Battery door for a toy spider's belly. Its screw must stay in it against a 20 N pull. Datum: floor under the abdomen, y to the head, z up, mm.

The tray's opening starts at y 0.8, 12.4 wide. It is 14.4 wide from y −3.9 to −7, then narrows to a round-ended pocket, 6.4 wide, that ends at y −14.5. Seats: z 7.0, in the pocket 8.6. The front edge has two slots at x ±4.15, 2.0 wide, 1.3 deep, floor at z 5.95.

A cell, 11.6 across plus a 0.1 ribbon, stands on edge from y −6.0 to −0.6, centre at z 12. The belly lies at z 5.6 there, 6.7 by the screw; the panel ahead stands 0.6 proud.

Screw at (0, −9.8): M1.6 × 5, thread 2 long, neck 1.1, head 2.5 × 1. Its nut starts at z 10.6. One million a year.

ABS, moulded. The face continues the panel, 0.6 mm proud of the belly, with 0.2 mm of play round it.

- **Front:** two tongues, 1.7 wide and 0.9 thick, reach 1.1 mm into the slots, so one screw is enough. They stand outside the cell's cradle, which would otherwise cut them.
- **Middle:** a cradle of 5.9 mm radius takes cell and ribbon and leaves 0.7 to 1.4 mm of wall below them.
- **Rear:** a round tab, 6 mm wide, carries the screw. It ends at y −13.5, which leaves about 1 mm for a fingernail.

The screw hole is 1.3 mm. The 1.6 mm thread is forced through once; then the 1.1 mm neck runs free and the thread can't fall back. The 20 N is to be tested. The head lies about 0.4 mm below the surface. The tab is 1 mm thick there, so the screw can back out 2 mm, just enough to leave the nut.

CAD program (FreeCAD, mm):

```python
"""Door."""

import math
import FreeCAD as App
import Part
from FreeCAD import Vector

SEAM = 10.5  # height of the joint between shell and tray
DOME_DRAFT = 2.0
PLAY = 0.15  # a side, between moulded faces that hold 0.1
LEAD_IN = 0.3
BELLY = (((0, -15.9), (6.2, -14.6), (11.3, -11), (14.4, -5), (15.1, 1.8), (13.6, 9.2), (11.1, 13.8), (9.6, 18.4), (8.3, 23.5), (5.8, 27.4), (3.2, 30), (0, 31.2)), 4, -5.3, 2)
DOOR_SCREW_Y = -9.8
DOOR_SCREW_SEAT = 7.6
DOOR_HOLE_D = 1.3
PAD_PROUD, PAD_BLEND = 0.6, 0.35
DOOR_FRONT = 0.6
DOOR_PLAN = ((6, DOOR_FRONT), (6, -2.3), (7, -3.9), (7, -7), (3, -8.5))
DOOR_TAB_Y = -10.5
DOOR_TAB_R = 3.0
DOOR_SEAT, DOOR_TAB_SEAT = 7.0, 8.6
DOOR_WELL_D, DOOR_WELL_FLOOR_D, DOOR_WELL_STEP = 3.9, 2.9, 7.1
TONGUE_X, TONGUE_WIDE, TONGUE_LONG, TONGUE_THICK = 4.15, 1.7, 1.3, 0.9
CELL_D, CELL_HIGH, CELL_Y, CELL_Z = 11.6, 5.4, -3.3, 12.0  # IEC LR44
BAY_LONG = 6.0
RIBBON_THICK = 0.1


def mirrored(half):
    """The points of a right half and their mirror images, once round."""
    return [*half, *((-x, y) for x, y in reversed(half) if x)]


def plan(half, inset=0.0, count=40):
    """Evenly spaced points on the smooth outline through a half's points, moved inward by inset."""
    spline = Part.BSplineCurve()
    spline.interpolate(Points=[Vector(x, y, 0) for x, y in mirrored(half)], PeriodicFlag=True)
    curve = spline.toShape()
    points = []
    for k in range(count):
        t = curve.getParameterByLength(curve.Length * k / count)
        points.append(curve.valueAt(t) + Vector(0, 0, 1).cross(curve.tangentAt(t)) * inset)
    # start at the rear, so that the dome's seam line stays clear of the door
    return points[count // 2:] + points[:count // 2]


def loop(points):
    spline = Part.BSplineCurve()
    spline.interpolate(Points=points, PeriodicFlag=True, Parameters=[float(k) for k in range(len(points) + 1)])
    return Part.Wire([spline.toShape()])


def dome(shape, inset=0.0):
    """A dome on the seam, lofted through ever smaller copies of its plan; inset gives the face that far inside."""
    half, crown_y, high, full = shape
    high -= math.copysign(1, high) * inset
    crown, rim = Vector(0, crown_y, 0), plan(half, inset)
    lean = math.tan(math.radians(DOME_DRAFT)) * abs(high) / max(p.x for p in rim)
    wires = []
    for angle in (0, 8, 16, 24, 32, 40, 48, 56, 64, 72, 80, 88):
        c, s = math.cos(math.radians(angle)), math.sin(math.radians(angle))
        r = (c**full + s**full) ** (-1 / full)
        wires.append(loop([crown + (p - crown) * (r * c * (1 - lean * r * s)) + Vector(0, 0, SEAM + high * r * s) for p in rim]))
    return Part.makeLoft(wires, True, False, False, 8)


def brink(part):
    """The edges along which a dome's face meets the upright sides of what was cut from it."""
    return [e for f in part.Faces if isinstance(f.Surface, Part.BSplineSurface) for e in f.Edges]


def tabbed(half, z, high):
    """An upright slab on a half's points and their mirror images, ending in the round screw tab."""
    right = [Vector(x, y, z) for x, y in (*half, (DOOR_TAB_R, DOOR_TAB_Y))]
    left = [Vector(-p.x, p.y, z) for p in right]
    sides = Part.makePolygon(left[::-1] + right)
    end = Part.Arc(right[-1], Vector(0, DOOR_TAB_Y - DOOR_TAB_R, z), left[-1]).toShape()
    return Part.Face(Part.Wire(sides.Edges + [end])).extrude(Vector(0, 0, high))


def make_door():
    plate = tabbed(DOOR_PLAN, DOOR_SEAT - 3, 3)
    corners = [e for e in plate.Edges if e.BoundBox.ZLength > 2 and e.CenterOfMass.y > DOOR_PLAN[-1][1] - 0.1]
    plate = plate.makeFillet(1.0, corners)
    tab = tabbed(((DOOR_TAB_R, CELL_Y - BAY_LONG / 2 + 0.05),), DOOR_SEAT, DOOR_TAB_SEAT - DOOR_SEAT)

    # tongues
    tongues = []
    for x in (TONGUE_X, -TONGUE_X):
        tongue = Part.makeBox(TONGUE_WIDE, 2 * TONGUE_LONG, TONGUE_THICK,
                              Vector(x - TONGUE_WIDE / 2, DOOR_FRONT - TONGUE_LONG, DOOR_SEAT - TONGUE_THICK))
        uprights = [e for e in tongue.Edges if e.BoundBox.ZLength > TONGUE_THICK / 2]
        tongues.append(tongue.makeFillet(0.4, uprights))

    door = plate.fuse(tab).removeSplitter()
    door = door.multiFuse(tongues).removeSplitter()
    door = door.common(dome(BELLY, -PAD_PROUD))
    door = door.makeFillet(PAD_BLEND, brink(door))

    # cradle for the cell and its ribbon
    cradle = Part.makeCylinder(CELL_D / 2 + RIBBON_THICK, BAY_LONG + 1,
                               Vector(0, CELL_Y - CELL_HIGH / 2 - 0.1, CELL_Z), Vector(0, 1, 0))
    door = door.cut(cradle)

    # the screw's well with its sunk step, and the hole that keeps the screw
    mouth, floor, hole = DOOR_WELL_D / 2, DOOR_WELL_FLOOR_D / 2, DOOR_HOLE_D / 2
    profile = ((0, 4), (mouth + 0.05, 4), (mouth, DOOR_WELL_STEP - LEAD_IN), (floor, DOOR_WELL_STEP), (floor, DOOR_SCREW_SEAT), (hole + PLAY, DOOR_SCREW_SEAT),
               (hole, DOOR_SCREW_SEAT + PLAY), (hole, DOOR_TAB_SEAT), (0, DOOR_TAB_SEAT), (0, 4))
    well = Part.Face(Part.makePolygon([Vector(x, DOOR_SCREW_Y, z) for x, z in profile]))
    well = well.revolve(Vector(0, DOOR_SCREW_Y, 0), Vector(0, 0, 1), 360)
    return door.cut(well)


result = make_door()
Part.show(result)
```
